- Fixes a sealed cylindrical unit to a deck of an underwater vehicle. One bracket holds a camera, another the tether's socket: 40 a year.
- Unit: 26 mm diameter, 50 mm long, smooth, without flange or holes. Its axis is parallel to the deck, and its cable leaves at the back.
- The socket takes a locking sleeve of 30 mm diameter just ahead of its front face, turned by hand. The unit must not turn with it.
- The camera's picture is levelled, and either unit changed, with the bracket in place.
- Deck: 15 mm polyethylene with two 5.5 mm holes, 24 mm apart on a line across the unit's axis, screwed from the far side.
- The tether's pull is taken elsewhere.
- Sea water to 30 m. The bracket may hang under a deck or stand on it.

A plain cylinder offers nothing to screw to, so the bracket grips it all round. It has a 26.1 mm bore, slit 1.5 mm wide on the side away from the deck. One M4 screw and a nut in a hexagonal pocket draw the slit shut. Loosening that screw lets the unit turn or slide out, and the bracket stays on the deck.

The bore's axis is 24 mm above the deck. A 30 mm locking sleeve then clears the deck by 9 mm, so it can be turned. The bracket is 30 mm long, so the 50 mm unit stands 10 mm proud at each end. The ear for the clamping screw rises to 49 mm.

The base is 40 mm wide. Its two pilot holes, 12 mm deep, run up beside the bore where the plastic is thicker, and take thread-forming screws through the deck.

It is a PETG print with the bore upright. The bore comes out round without support, and the clamp's pull runs along the layers.

CAD program (FreeCAD, mm):

```python
"""Pod bracket. Clamps the bow camera, or the tether socket."""

import math

import FreeCAD as App
import Part
from FreeCAD import Vector

CLEAR = {2.5: 2.9, 3: 3.4, 4: 4.5, 5: 5.5, 8: 8.5}
PILOT = 0.8  # hole for a screw that forms its own thread, in diameters
LEAD_IN = 0.5
DECK_SCREW_D, DECK_SCREW_REACH = 4.8, 12
POD_D, POD_L, POD_WALL = 26, 50, 20
PINCH_PLAY, PINCH_SLIT, PINCH_OFFSET, PINCH_GRIP, PINCH_EAR, PINCH_HEAD_D, PINCH_NUT_AF = 0.1, 1.5, 5, 14, 12, 8, 7.3
PINCH_EAR_W = 24
BRACKET_L, BRACKET_AXIS, BRACKET_SCREWS = 30, 24, [(0, -12), (0, 12)]


def bore(d, depth, point, direction):
    return Part.makeCylinder(d / 2, depth, point, direction)


def countersink(d, point, direction):
    return Part.makeCone(d / 2, 0, d / 2, point, direction)


def pilot(screw, depth, point, direction):
    """Hole in a print for a thread-forming screw, with its lead-in."""
    hole = bore(PILOT * screw, depth, point, direction)
    return hole.fuse(countersink(PILOT * screw + 2 * LEAD_IN, point, direction))


def pinch_screw(d, z):
    """Where the head of the screw bears that shuts a bore about z; the slit lies toward +x."""
    return Vector(d / 2 + PINCH_OFFSET, PINCH_GRIP / 2, z)


def pinch_nut(d, z):
    return Vector(d / 2 + PINCH_OFFSET, -PINCH_GRIP / 2, z)


def pinched_bore(at, d, depth, slit_l, screw_z):
    """Seat for a sealed unit whose front is at the mouth, with its slit, and the pockets of screw and nut."""
    reach = d / 2 + PINCH_EAR + 1
    seat = bore(d + PINCH_PLAY, depth, Vector(0, 0, 0), Vector(0, 0, -1))
    slit = Part.makeBox(reach, PINCH_SLIT, slit_l, Vector(0, -PINCH_SLIT / 2, -slit_l))

    head = pinch_screw(d, screw_z)
    screw = bore(CLEAR[4], PINCH_GRIP, head, Vector(0, -1, 0))
    head_pocket = Part.makeCylinder(PINCH_HEAD_D / 2, POD_WALL, head, Vector(0, 1, 0))

    nut = pinch_nut(d, screw_z)
    corner_r = PINCH_NUT_AF / math.sqrt(3)
    corners = []
    for i in range(6):
        a = math.radians(60 * i)
        corners.append(nut + Vector(corner_r * math.sin(a), 0, corner_r * math.cos(a)))
    hexagon = Part.Face(Part.makePolygon(corners + corners[:1]))
    nut_pocket = hexagon.extrude(Vector(0, -POD_WALL, 0))

    tool = seat.multiFuse([slit, screw, head_pocket, nut_pocket])
    return tool.transformed(at.toMatrix())


def bracket_pod():
    """Front of the pod in its bracket, with x away from the deck."""
    turn = App.Rotation(Vector(0, 0, 1), Vector(0, -1, 0), Vector(1, 0, 0), "ZXY")
    return App.Placement(Vector(POD_L / 2, 0, BRACKET_AXIS), turn)


def round_edges(shape, z, r):
    """Rounds the edges along x at height z."""
    edges = [e for e in shape.Edges
             if abs(e.CenterOfMass.x) < 1e-4 and abs(e.CenterOfMass.z - z) < 1e-4]
    return shape.makeFillet(r, edges)


top = BRACKET_AXIS + POD_D / 2 + PINCH_EAR
shoulder = BRACKET_AXIS + 8
outline = [(-POD_WALL, 0), (POD_WALL, 0), (POD_WALL, shoulder), (PINCH_EAR_W / 2, top), (-PINCH_EAR_W / 2, top), (-POD_WALL, shoulder)]
points = [Vector(-BRACKET_L / 2, y, z) for y, z in outline]
part = Part.Face(Part.makePolygon(points + points[:1])).extrude(Vector(BRACKET_L, 0, 0))
part = round_edges(part, shoulder, 6)
part = round_edges(part, top, 2)

part = part.cut(pinched_bore(bracket_pod(), POD_D, POD_L, POD_L, -POD_L / 2))
for x, y in BRACKET_SCREWS:
    part = part.cut(pilot(DECK_SCREW_D, DECK_SCREW_REACH, Vector(x, y, 0), Vector(0, 0, 1)))

result = part.removeSplitter()
Part.show(result)
```
